This post carries the beam of a lathe loader, a tray and a control box. Heights are from the floor; other positions are from the post's centre.
- Foot plate below, top at 20 mm. Head plate above, 94 mm wide and 114 deep, underside at 1,247 mm.
- Load: up to 1.8 kN from above and 1,005 N to the left or right at 1,570 mm; 4.2 kN to the left or right at 1,635 mm if the carriage runs into an end stop.
- Front: a tray seat 70 wide and 120 high, centred at 612 mm. M6 screws at ±22, height 432, and at ±16, heights 1,005 and 1,120.
- Left side: M6 screws 20 forward, heights 312 and 382, and at ±30, heights 575 and 1,125.
- Back: M4 earth screw at 1,005.
- A 34 mm bundle of lines runs up inside. Grommets for it: 50 mm hole, back, at 1,085; 36 mm hole, front, at 370.
- Coolant mist. 200 a year.

The post needs flat faces for screws on three sides and a closed inside for the lines, so I take S235 box section, 100 x 120 x 6 mm, sawn 1,227 mm long.

The worst load is the blow at 1,635 mm. Its lever to the foot plate is 1.615 m, so the moment is 6.8 kN m. The section modulus that way is about 73,000 mm³, which gives 93 MPa, well under the yield point of 235.

The outside is 3 mm larger than the head plate all round. That leaves a ledge for the weld, with 3 mm of wall under the plate. The 12 mm corners leave 76 mm of flat in front for the 70 mm tray seat.

Nobody can hold a nut inside a closed tube, so all screws go into threads in the wall. At 6 mm it gives an M6 six turns. The holes are drilled in a jig, and the post is painted after welding, with the threads and the earth screw's seat masked: the earth needs bare steel.

The part in CadQuery (millimetres):

```python
"""Column."""

import cadquery as cq

COLUMN_W, COLUMN_TOP = 100, 1265
COLUMN_D, COLUMN_WALL, COLUMN_R, COLUMN_Y = 120, 6, 12, 10
FOOT_T = 20
HEAD_T = 18
BOX_WAY_D, BOX_WAY_Z = 50, 1085  # cables from the control box
AIR_WAY_D, AIR_WAY_Z = 36, 370  # air and oil lines
COLUMN_EARTH_Z = 1005
HOUSING_TOP = 412
PENDANT_ARM_Z = 990
PENDANT_SCREW_X = 16  # the arm's screws to either side of the post's centre
PANEL_RIM, PANEL_Z = 5, 850
PANEL_EAR = 80
PANEL_SCREW_Y = (-20, 40)
BOX_V = 310
PANEL_V = BOX_V + PANEL_RIM


def both(size):
    return -size, size


def grid(x, y):
    """A point for every choice among the values given."""
    return [(a, b) for a in x for b in y]


def drill(plane, origin, at, d, depth):
    return cq.Workplane(plane, origin=origin).pushPoints(at).circle(d / 2).extrude(depth)


def bar(width, height, corner):
    return (
        cq.Workplane("XY", origin=(0, 0, FOOT_T))
        .rect(width, height)
        .extrude(COLUMN_TOP - HEAD_T - FOOT_T)
        .edges("|Z")
        .fillet(corner)
    )


FRONT = ("XZ", (0, -COLUMN_D / 2, 0))
BACK = ("XZ", (0, COLUMN_D / 2, 0))
LEFT = ("YZ", (-COLUMN_W / 2, 0, 0))

column = bar(COLUMN_W, COLUMN_D, COLUMN_R).cut(
    bar(COLUMN_W - 2 * COLUMN_WALL, COLUMN_D - 2 * COLUMN_WALL, COLUMN_R - COLUMN_WALL)
)

# housing screws
column = column.cut(drill(*FRONT, grid(both(22), [HOUSING_TOP + 20]), 6, -COLUMN_WALL))
column = column.cut(drill(*LEFT, grid([-20], [HOUSING_TOP - 100, HOUSING_TOP - 30]), 6, COLUMN_WALL))

# pendant arm screws
column = column.cut(
    drill(*FRONT, grid(both(PENDANT_SCREW_X), [PENDANT_ARM_Z + 15, PENDANT_ARM_Z + 130]), 6, -COLUMN_WALL)
)

# panel screws
panel_screws = grid(
    [y - COLUMN_Y for y in PANEL_SCREW_Y],
    [PANEL_Z + v for v in both(PANEL_V - PANEL_EAR / 2)],
)
column = column.cut(drill(*LEFT, panel_screws, 6, COLUMN_WALL))

# earth point, cable way, air and oil way
column = column.cut(drill(*BACK, [(0, COLUMN_EARTH_Z)], 4, COLUMN_WALL))
column = column.cut(drill(*BACK, [(0, BOX_WAY_Z)], BOX_WAY_D, COLUMN_WALL))
column = column.cut(drill(*FRONT, [(0, AIR_WAY_Z)], AIR_WAY_D, -COLUMN_WALL))

result = column
```
